A captive cover must hide each terminal screw of a fuse base and slide outward to admit a driver. Heights are from the fuse axis, depths from the rail's face. The pole is 26.4 mm wide. Its nose ends at a height of 22.5, with a channel 8.4 mm wide cut in from there to 17.1; the driver needs 6.4 mm clear, centred at 20.8. The board cover's rear face is at a depth of 46, and its window reaches a height of 23. The housing guides it in a slot 37.8 to 39.6 deep, or to 42.5 above a height of 13.7 and within 9 mm of the middle. The slot ends at 29.5; its side walls, 10.35 mm from the middle, have tracks that widen to 11.1, narrow to 10.7 midway and stop at a height of 17.3. Beyond the nose the slot runs in two guides, which reach 11.3 mm from the middle and 40.6 deep. Fingers push at about 54 deep. It must be V0; 1.2 million a year.

The cover has to snap in, click at both ends and stay captive, so it needs springy legs. Polycarbonate V0 suits them, and injection moulding forms the whole piece, parted at its back except along the humped outer edge. That edge draws in by about 1 mm towards the back, so the mould's rear half forms it and the parting line follows its front rim.

A domed button of 4.1 mm radius fills the nose's channel. Its inner edge lies at 17.2; after 7 mm of travel it is at 24.2, just past the driver's edge at 24.0. Its outer side is cut flat at 22.8 to pass the cover's window.

Two legs carry barbs 0.8 mm high. Going in, each bends by 0.65 mm mostly in a waist 1.6 mm thick and, with its ramps, 6 mm long: 0.65 / 7 / 6 x 0.8 is about 1.2 % strain. Midway through its travel the barb rubs by 0.3 mm, which holds the cover at either end.

The push acts some 15 mm in front of the legs. Their 14.2 mm of length keeps the cover from jamming up to a friction of about 0.46, and a rib stiffens each leg.

CAD program (FreeCAD, mm):

```python
"""Shield."""

import math

import FreeCAD as App
import Part
from FreeCAD import Vector

PITCH = 26.4
HALF = PITCH / 2
DRAFT = 0.5
PLAY = 0.1
FIT = 0.2
WALL_FRONT = 37.8
NOSE = 22.5
SHIELD_W, SHIELD_BACK, SHIELD_FRONT, SHIELD_LEAN, SHIELD_WALL = 25.9, WALL_FRONT + PLAY, 44.5, 17, 1.5
SHIELD_H, CREST_H, CREST_X = 10.4, 12.4, 4
BUTTON_Y, BUTTON_R, BUTTON_TOP, DOME_RIM, DOME_TIP = 21.3, 4.1, 22.8, 53.4, 55.4
SLIT_X, SLIT_W, SLIT_H = 8.3, 5.7, 0.9
FIELD_W, FIELD_H, FIELD_Y, FIELD_DEEP = 24, 8, 5.8, 0.1
ARROW_X, ARROW_Y, ARROW_L, ARROW_HEAD = 8.2, 5, 5.6, 0.9
LEG_T, LEG_IN, LEG_OUT, LEG_END, RIB_W, RIB_H, RIB_END, PAD_L = 1.5, 7.2, 10.2, 8.8, 1.6, 2.9, 14, 2.5
BARB = 0.8
BARB_H = 1.5
RAMP = 1.2
ROOT_WALL = 2.6
GUIDE_X, GUIDE_FRONT = 11.3, 40.6  # the shells' guides reach out under the shield, and hold its pads when it is open
SHIELD_FACE = App.Placement(Vector(0, NOSE, SHIELD_FRONT), App.Rotation(Vector(1, 0, 0), -SHIELD_LEAN))


def outline(points, z=0):
    """Closed polygon at height z"""
    return Part.makePolygon([Vector(x, y, z) for x, y in points + points[:1]])


def drafted(wire, height, draft):
    """Upright prism on a convex outline, narrowing by the draft angle"""
    top = Part.Face(wire).makeOffset2D(-height * math.tan(math.radians(draft))).Wires[0]
    return Part.makeLoft([wire, top.translated(Vector(0, 0, height))], True, True)


def sunk(plane, depth):
    """The plane, moved back along its normal"""
    return plane * App.Placement(Vector(0, 0, -depth), App.Rotation())


def above(plane):
    """A block that fills the space over a plane"""
    return Part.makeBox(80, 80, 80, Vector(-40, -40, 0)).transformed(plane.toMatrix())


def both_sides(shape):
    """The shape and its mirror image"""
    return [shape, shape.mirror(Vector(0, 0, 0), Vector(1, 0, 0))]


def arc_middle(run, rise):
    """Middle of an arc that starts along the run and ends at (run, rise)"""
    half_chord = math.hypot(run, rise) / 2
    return half_chord, half_chord * math.tan(math.atan2(rise, run) / 2)


def shield_crest():
    """What lies over the shield's humped edge."""
    run, rise = arc_middle(HALF - CREST_X, CREST_H - SHIELD_H)
    frame = Part.makePolygon([Vector(HALF, SHIELD_H, 0), Vector(HALF, 2 * CREST_H, 0),
                              Vector(-HALF, 2 * CREST_H, 0), Vector(-HALF, SHIELD_H, 0)])
    left, right = [Part.Arc(Vector(side * HALF, SHIELD_H, 0),
                            Vector(side * (HALF - run), SHIELD_H + rise, 0),
                            Vector(side * CREST_X, CREST_H, 0)).toShape() for side in (-1, 1)]
    flat = Part.makeLine(Vector(-CREST_X, CREST_H, 0), Vector(CREST_X, CREST_H, 0))
    face = Part.Face(Part.Wire(frame.Edges + [left, flat, right]))
    return face.extrude(Vector(0, 0, -8)).transformed(SHIELD_FACE.toMatrix())


def shield_hollow():
    """The hollow behind the shield's face, and the two gates in its root through which the guides pass"""
    x, y = GUIDE_X + 0.25, NOSE + ROOT_WALL
    points = [(-x, y), (x, y), (x, NOSE + 7.5), (CREST_X, NOSE + 9.3), (-CREST_X, NOSE + 9.3), (-x, NOSE + 7.5)]
    hollow = drafted(outline(points, SHIELD_BACK), 6, 2 * DRAFT)
    hollow = hollow.cut(above(sunk(SHIELD_FACE, SHIELD_WALL)))
    gate = Part.makeBox(x - LEG_IN - RIB_W, ROOT_WALL + 1, GUIDE_FRONT + FIT - SHIELD_BACK,
                        Vector(LEG_IN + RIB_W, NOSE, SHIELD_BACK))
    return hollow.multiFuse(both_sides(gate)).removeSplitter()


crest, hollow = shield_crest(), shield_hollow()

tip = Vector(0, BUTTON_Y, DOME_TIP)
rim = Vector(0, BUTTON_Y - BUTTON_R + 0.15, DOME_RIM)
run, drop = arc_middle(tip.y - rim.y, tip.z - rim.z)
side = Part.makePolygon([tip, Vector(0, BUTTON_Y, SHIELD_BACK), Vector(0, BUTTON_Y - BUTTON_R, SHIELD_BACK), rim])
dome = Part.Arc(rim, Vector(0, tip.y - run, tip.z - drop), tip).toShape()
button = Part.Face(Part.Wire(side.Edges + [dome])).revolve(Vector(0, BUTTON_Y, 0), Vector(0, 0, 1), 360)
button = button.cut(above(App.Placement(Vector(0, BUTTON_TOP, SHIELD_BACK),
                                        App.Rotation(Vector(0, 0, 1), Vector(0, 1, 0.01)))))

x, y = SHIELD_W / 2, NOSE + CREST_H + 1
shield = drafted(outline([(-x, NOSE), (x, NOSE), (x, y), (-x, y)], SHIELD_BACK), 7, DRAFT)
shield = shield.cut(above(SHIELD_FACE)).cut(crest).cut(hollow)
shield = shield.fuse(button).removeSplitter()

# coring of the button
height = DOME_RIM - SHIELD_BACK - 1
x, y = (4.6 - 2.6) / 2, BUTTON_Y - 1.1
slots = []
for r, z in ((1.3, SHIELD_BACK), (1.3 - height * math.tan(math.radians(2 * DRAFT)), SHIELD_BACK + height)):
    slots.append(Part.Wire([
        Part.makeLine(Vector(-x, y - r, z), Vector(x, y - r, z)),
        Part.Arc(Vector(x, y - r, z), Vector(x + r, y, z), Vector(x, y + r, z)).toShape(),
        Part.makeLine(Vector(x, y + r, z), Vector(-x, y + r, z)),
        Part.Arc(Vector(-x, y + r, z), Vector(-x - r, y, z), Vector(-x, y - r, z)).toShape(),
    ]))
shield = shield.cut(Part.makeLoft(slots, True, True))

# two legs, which spring sideways: a barb at the tip, a pad at the root
barb, rib, pad = LEG_OUT + BARB, LEG_IN + RIB_W, NOSE - PAD_L
points = [(LEG_IN, NOSE + 0.5), (LEG_IN, LEG_END + RIB_W), (rib, LEG_END - 0.5), (LEG_OUT - PLAY, LEG_END - 0.5), (barb, LEG_END + 0.7),
          (barb, LEG_END + BARB_H), (LEG_OUT, LEG_END + BARB_H), (LEG_OUT, RIB_END), (rib, RIB_END + RAMP), (rib, pad - RAMP),
          (LEG_OUT, pad), (LEG_OUT, NOSE), (rib, NOSE), (rib, NOSE + 0.5)]
leg = Part.Face(outline(points, SHIELD_BACK)).extrude(Vector(0, 0, LEG_T))
shield = shield.multiFuse(both_sides(leg)).removeSplitter()

# a rib on each carries the push on the button
points = [(LEG_IN, RIB_END), (rib, RIB_END), (rib, NOSE + 0.5), (LEG_IN, NOSE + 0.5)]
push_rib = drafted(outline(points, SHIELD_BACK + LEG_T), RIB_H, 2 * DRAFT)
shield = shield.multiFuse(both_sides(push_rib)).removeSplitter()

for height, deep in ((SLIT_H, 0.8), (SLIT_H / 2, 2)):  # stepped slits at the root
    for x in (-SLIT_X, SLIT_X):
        shield = shield.cut(Part.makeBox(SLIT_W, 2 * height, 2 * deep,
                                         Vector(x - SLIT_W / 2, NOSE - height, SHIELD_FRONT - deep)))

floor = sunk(SHIELD_FACE, FIELD_DEEP).toMatrix()

# sunk label field
x, low, high = FIELD_W / 2, FIELD_Y - FIELD_H / 2, FIELD_Y + FIELD_H / 2
field = Part.Face(outline([(-x, low), (x, low), (x, high), (-x, high)])).transformed(floor)
shield = shield.cut(field.extrude(Vector(0, 0, 1)))

# raised double arrow
end, neck = ARROW_L / 2, ARROW_L / 2 - 1.5 * ARROW_HEAD
wing, shaft = ARROW_HEAD * math.sin(math.radians(60)), ARROW_HEAD / 2
points = [(0, end), (-wing, neck), (-shaft, neck), (-shaft, -neck), (-wing, -neck),
          (0, -end), (wing, -neck), (shaft, -neck), (shaft, neck), (wing, neck)]
arrow = Part.Face(outline([(ARROW_X + x, ARROW_Y + y) for x, y in points])).transformed(floor)
shield = shield.fuse(arrow.extrude(Vector(0, 0, 0.3)))

result = shield.removeSplitter()
Part.show(result)
```
